Twelve stator coils of a 480 V servo motor, centred at 15° and every 30° on, must be joined into three phases of four in series, every third coil belonging to one phase. This part sits on the rear winding head and guides those links. It rests on a moulded rim between radii 35.7 and 36.8 mm, which has notches 3 mm wide and 1.5 mm deep at 0° and every 30° on, and on the coils' inner cheeks, level with the rim, between radii 26.1 and 27.1 mm. Wires are 0.8 mm thick. The three tails meet in a splice 3 mm thick and 7 mm long, and three thermistors, at 120°, 150° and 180°, need a path for their leads. On top stands a plug header with two 1.74 mm pegs at (-4, 25.1) and (2, 25.3) from the axis. Earthed ribs lie 5 mm above the rim, at 0°, 180°, 240° and 300°; the earthed web between them is 6.5 mm above it. Everything is varnished in place. 10,000 a year.

Loose links in sleeves would depend on the winder's care, with 480 V between neighbours. A moulded ring fixes every path: four concentric channels, at radii 28, 30.2, 32.4 and 34.6 mm, one for each phase and one for the thermistors. Each is 1.3 mm wide for a 0.8 mm wire, with walls of 0.9 mm between them.

The ring is 3 mm high on a 1 mm floor, which keeps it 2 mm below the ribs. Over each coil the floor of its own phase's channel is open, for 26° at most coils, so wires come up only where they belong. Between 46° and 69° the walls between the phases are left out, and the splice lies there. Its sleeve is flattened by 0.3 mm where resin beds it on the floor, so it stands 0.7 mm out of the ring, away from the ribs and 2.8 mm below the web.

Three keys, 2.9 mm wide, drop into the rim's notches and stop the ring turning. Two small sockets take the header's pegs. PA6-GF30 V0 is stiff enough for thin walls and flame-retardant.

The part in CadQuery (millimetres):

```python
"""Link ring."""

import math
import cadquery as cq

SLOTS = 12
SLOT_PITCH = 360 / SLOTS
INSULATOR_R = (35, 35.7, 36.8)
KEY_W, KEY_H = 3, 1.5  # notches in the rim below take the link ring's keys
SENSOR_COILS = (4, 5, 6)
CHANNELS, CHANNEL_W, CHANNEL_WALL, LINK_FLOOR, LINK_H = (28, 30.2, 32.4, 34.6), 1.3, 0.9, 1, 3  # U, V, W, thermistors
FIRST_COILS, OPENING = (2, 3, 4), 26  # of U, V and W; degrees of the opening over each coil
STAR_POCKET = (46, 69)
PEGS, PEG_D = [(-4, 25.1), (2, 25.3)], 1.8


def lean(height, angle):
    """How far a drafted wall moves over that height."""
    return height * math.tan(math.radians(angle))


def coil_angle(coil):
    return (coil + 0.5) * SLOT_PITCH


def channel(first, last, start, end, floor):
    """What is cut from the link ring between two channels and two angles, from its top down to floor."""
    inner, outer, draft = CHANNELS[first] - CHANNEL_W / 2, CHANNELS[last] + CHANNEL_W / 2, lean(LINK_H - floor, 0.6)
    corners = [(inner + draft, floor), (outer - draft, floor), (outer, LINK_H), (inner, LINK_H)]
    section = cq.Sketch().polygon([*corners, corners[0]])
    if floor:
        section = section.vertices("<Y").fillet(0.3)
    return (
        cq.Workplane("XZ")
        .placeSketch(section)
        .revolve(end - start, (0, 0, 0), (0, 1, 0))
        .rotate((0, 0, 0), (0, 0, 1), start)
    )


inner, outer, rim = CHANNELS[0] - CHANNEL_W / 2 - CHANNEL_WALL, CHANNELS[-1] + CHANNEL_W / 2 + CHANNEL_WALL, INSULATOR_R[2] - 0.1
ring = (
    cq.Workplane("XZ")
    .polyline([(inner - 0.05, 0), (rim, 0), (rim - 0.02, LINK_FLOOR), (outer + 0.03, LINK_FLOOR), (outer, LINK_H), (inner, LINK_H)])
    .close()
    .revolve(360, (0, 0, 0), (0, 1, 0))
)
for x, y in PEGS:
    peg = cq.Solid.makeCone(PEG_D + 0.05, PEG_D, LINK_H, pnt=cq.Vector(x, y, 0))
    ring = ring.union(cq.Workplane(obj=peg))
ring = ring.cut(cq.Workplane("XY").pushPoints(PEGS).circle(PEG_D / 2).extrude(LINK_H))

for k in range(len(CHANNELS)):
    ring = ring.cut(channel(k, k, 0, 360, LINK_FLOOR))
ring = ring.cut(channel(0, 2, *STAR_POCKET, LINK_FLOOR))
# each coil's two ends come up into the channel of its phase, and each bead's into the outer one
for k, first in enumerate(FIRST_COILS):
    for coil in range(first, first + SLOTS, 3):
        start = coil_angle(coil) - (4 if coil == FIRST_COILS[0] else OPENING / 2)
        ring = ring.cut(channel(k, k, start, coil_angle(coil) + OPENING / 2, 0), clean=False)
for coil in SENSOR_COILS:
    ring = ring.cut(channel(3, 3, coil * SLOT_PITCH - 3, coil * SLOT_PITCH + 11, 0), clean=False)

keys = (
    cq.Workplane("XY")
    .polarArray(rim - 0.55, -SLOT_PITCH, 360, 3)
    .rect(0.9, KEY_W - 0.1)
    .extrude(0.2 - KEY_H, taper=1)
)
result = ring.union(keys, clean=False)
```
